All lines into a robot's base pass through one removable panel. Datum: the middle of the opening in the cast base, 220 mm wide and 90 high. Round it is a flat of 280 × 140 mm with a rubber gasket and four M6 threads at (±123, ±52).

The panel carries:
- a size 16 B socket: housing 113 × 43 mm, insert 84 × 34 behind it, four M4 screws on 103 × 32;
- a size 10 B socket: housing 93 × 43 mm, insert 64 × 34, M4 screws on 83 × 32;
- an M16 air union, with a nut 24 mm across flats behind;
- an M8 earth stud with a 16 mm collar, welded on.

Nobody can reach behind the panel once it is closed. Plugs are pushed and pulled by hand. Oil mist must stay out. 300 a year.

Two sockets side by side need 113 + 93 mm, which just fits the opening's width, so the layout follows from that. I put both 12 mm below the middle with 5 mm between their housings. The strip above them takes the air union at (−6, 30), where its nut still clears the opening's edge by 1 mm, and leaves the upper left free for the earth stud.

The panel is S235, laser-cut to 270 × 128 mm, so it covers the gasket and the four screws. The stud can be welded straight to steel. It must earth the base too. The gasket insulates the panel, so the four M6 screws are its only way to the iron, and heads that bear on paint would not earth it surely. A 12 mm circle round each M6 hole is therefore masked on the front before the panel is painted. It takes an 11 mm toothed washer, which bites into the bare steel but doesn't surely keep the screw from working loose. The screws are zinc-plated, not painted, and go in without thread lock, which could insulate their threads. I ask the base's designer to keep its four M6 threads free of paint. Measure the bond from stud to base once the panel is on. At each service, check that the four screws are tight and measure it again.

At 4.76 mm the sheet is thick enough to tap: an M4 screw gets more than its own diameter of thread, so the sockets need no nuts behind. Their windows are 86 × 36 and 66 × 36 mm, 1 mm clear of the inserts all round. The M6 holes are 7 mm, and the air union's is 16.5 mm. Threads are drilled and tapped in a jig after cutting.

CAD program (build123d, mm):

```python
"""Connector panel."""

import math
from collections import namedtuple
from functools import cache
from build123d import *

WAYS = {"+X": (1, 0, 0), "-X": (-1, 0, 0), "+Y": (0, 1, 0), "-Y": (0, -1, 0), "+Z": (0, 0, 1), "-Z": (0, 0, -1)}


def facing(way, x=0, y=0, z=0):
    """A place on a face; its z axis points out of the metal."""
    return Plane((x, y, z), x_dir=(0, 1, 0) if "X" in way else (1, 0, 0), z_dir=WAYS[way]).location


def grid(xs, ys):
    return [(x, y) for x in xs for y in ys]


def corners(x, y):
    return grid((-x, x), (-y, y))


Bolts = namedtuple("Bolts", "m length grip points")
PITCH = {3: 0.5, 4: 0.7, 5: 0.8, 6: 1, 8: 1.25, 10: 1.5, 12: 1.75, 16: 2, 20: 2.5}
TAP_DRILL = {3: 2.5, 4: 3.3, 5: 4.2, 6: 5, 8: 6.8, 10: 8.5, 12: 10.2, 16: 14, 20: 17.5}
PANEL = 4.76
PANEL_SIZE = (270, 128)
PANEL_BOLTS = Bolts(6, 16, PANEL, corners(123, 52))  # they earth the base: no paint within 12 across, on the front
SOCKET_SPANS = (103, 83)  # heavy-duty housings, sizes 16 B and 10 B
SOCKET_BOLTS = [Bolts(4, 10, 5, corners(span / 2, 16)) for span in SOCKET_SPANS]
SOCKETS = [(-52, -12), (56, -12)]
AIR_INLET = (-6, 30)
Cut = namedtuple("Cut", "kind places d depth above cored fit", defaults=(0, 0, False))


def spread(face, points, z=0):
    return [face * Pos(x, y, z) for x, y in points]


def tapped(face, points, m, depth, above=0):
    return Cut("tap", spread(face, points), m, depth, above)


def tapped_for(face, bolts, through=0):
    return tapped(face, bolts.points, bolts.m, math.ceil((through or bolts.length - bolts.grip) + 2.2 * PITCH[bolts.m]))


def pilot_hole(cut):
    """Diameter and full depth of the drilled hole under a feature."""
    if cut.kind == "tap":
        return TAP_DRILL[cut.d], cut.depth + 2 * PITCH[cut.d]
    if cut.kind == "ream":
        return cut.d - (0.5 if cut.d > 13 else 0.2), cut.depth + 1
    return cut.d, cut.depth


def drill_point(d):
    return d / 2 / math.tan(math.radians(59))


LEAD_IN = 0.8


@cache
def cutter(cut):
    """The room that a feature takes, about its own place."""
    with BuildPart() as room:
        if cut.kind in ("flat", "slot"):
            with BuildSketch(Plane.XY.offset(-cut.depth)):
                if cut.kind == "flat":
                    RectangleRounded(*cut.d, 8)
                else:
                    SlotOverall(*cut.d)
            extrude(amount=cut.depth + cut.above)
        elif cut.kind == "groove":
            revolve(half_section(Turned(*(steps(-cut.depth - cut.above, (d, cut.above)) for d in (cut.cored, cut.d)))), Axis.Z)
        else:
            side = [(cut.d, cut.above), (cut.d, -cut.depth)]
            if cut.fit:
                side[:1] = [(cut.d + 2 * LEAD_IN, 0), (cut.d, -LEAD_IN)]
            tip = cut.depth
            if cut.kind in ("drill", "tap", "ream"):
                d, depth = pilot_hole(cut)
                side += [(d, -cut.depth), (d, -depth)] if d != cut.d else []
                tip = depth + drill_point(d)
            revolve(half_section([(0, cut.above), *side, (0, -tip)]), Axis.Z)
    return room.part.solid()


def machine(cuts):
    """Cuts the features out of the part that is being built."""
    batches = [[cut] for cut in cuts if cut.kind in ("flat", "bore", "groove")]
    batches += [[cut for cut in cuts if cut.kind in kinds] for kinds in (("spot", "slot"), ("drill", "tap", "ream"))]
    for batch in filter(None, batches):
        add([cutter(cut._replace(places=None)).moved(place) for cut in batch for place in cut.places], mode=Mode.SUBTRACT)


Turned = namedtuple("Turned", "outside inside")


def steps(z, *lands):
    """The corners (diameter, z) of a stepped shaft or bore: each land is (d, length), or (d, length, end d) for a cone."""
    line = []
    for d, length, *end in lands:
        line += [p for p in ((d, z), (end[0] if end else d, z + length)) if p not in line[-1:]]
        z += length
    return line


def half_section(shape):
    """What is revolved about Z: a Turned, or corners (diameter, z)."""
    loop = shape.outside + shape.inside[::-1] if isinstance(shape, Turned) else shape
    with BuildSketch(Plane.XZ) as half:
        with BuildLine():
            Polyline([(d / 2, z) for d, z in loop], close=True)
        make_face()
    return half.sketch


def plate(shape, thickness, holes=(), cuts=()):
    """A cut plate on z = 0: holes are (points, d), cut with the outline; cuts are drilled afterwards."""
    with BuildPart() as piece:
        with BuildSketch():
            add(shape)
            for points, d in holes:
                with Locations(*points):
                    Circle(d / 2, mode=Mode.SUBTRACT)
        extrude(amount=thickness)
        if cuts:
            machine(cuts)
    return piece.part


CONNECTOR_PANEL_CUTS = [tapped_for(facing("+Z", *at, PANEL), bolts, through=PANEL) for at, bolts in zip(SOCKETS, SOCKET_BOLTS)]

with BuildSketch() as panel:
    RectangleRounded(*PANEL_SIZE, 6)
    for at, span in zip(SOCKETS, SOCKET_SPANS):
        with Locations(at):
            RectangleRounded(span - 17, 36, 2, mode=Mode.SUBTRACT)

result = plate(panel.sketch, PANEL, [(PANEL_BOLTS.points, 7), ([AIR_INLET], 16.5)], CONNECTOR_PANEL_CUTS)
```
